When the user winds a press open, something has to lift its platen. That is this part's job, and it is also the upper stop.

Datum is the flat top of the platen's boss, 58 mm across, on the spindle's axis. The boss has a 29.5 mm socket and two M5 threads at y = ±21, 12 mm deep, for M5 x 16 hexagon screws. The spindle's foot, 28 mm wide, turns in the socket with its upper face at z = 0. Above it is a neck 18 mm across and 10 mm long with R2 fillets, then a 24 mm thread. The part must go on after the spindle is in its nut, and the foot needs 0.8 mm of end play.

It lifts about 55 N. At the top, the nut's end face, a ring of 25 to 29 mm, lands on it, and the foot can squeeze it with 8 kN, or twice that if someone heaves. We need 1,000 a year; it is in plain sight.

Foot and thread are both wider than the neck, so the part must come in from the side: a round plate with an open slot. C45 steel takes the squeeze. It is turned from bar, its slot and holes are milled, and it is blackened because it shows.

The slot is 22 mm wide, the neck plus its two R2 fillets, so the plate sits flat on the foot. Its round end is centred on the axis, which leaves metal under about 70% of the nut's ring, some 118 mm². A hard heave of 16 kN gives 136 MPa there, and as foot and nut face each other the plate is squeezed rather than bent.

The thickness is 8 mm. That fits the 10 mm neck with the end play and leaves 8 mm of each screw in the platen. The outside is 54 mm, which leaves 3.25 mm beyond the 5.5 mm screw holes and stays within the boss. The upper edge is rounded to R2.

The part in FreeCAD (millimetres):

```python
"""Retainer."""

import FreeCAD as App
import Part
from FreeCAD import Vector

RETAINER_D, RETAINER_T, RETAINER_R = 54, 8, 2
SCREW_Y = 21
SLOT_W = 22
SCREW_HOLE = 5.5
SCREWS = [(0, -SCREW_Y), (0, SCREW_Y)]

# Slot open towards -X, with its round end centred on the origin
r = SLOT_W / 2
p1 = Vector(-RETAINER_D, -r, 0)
p2 = Vector(0, -r, 0)
p3 = Vector(0, r, 0)
p4 = Vector(-RETAINER_D, r, 0)
slot_wire = Part.Wire([
    Part.LineSegment(p1, p2).toShape(),
    Part.Arc(p2, Vector(r, 0, 0), p3).toShape(),
    Part.LineSegment(p3, p4).toShape(),
    Part.LineSegment(p4, p1).toShape(),
])
slot = Part.Face(slot_wire).extrude(Vector(0, 0, RETAINER_T))

disc = Part.makeCylinder(RETAINER_D / 2, RETAINER_T)
top_edges = [e for e in disc.Edges if e.BoundBox.ZMin > RETAINER_T / 2]
result = disc.makeFillet(RETAINER_R, top_edges).cut(slot)

for x, y in SCREWS:
    result = result.cut(Part.makeCylinder(SCREW_HOLE / 2, RETAINER_T, Vector(x, y, 0)))

Part.show(result)
```
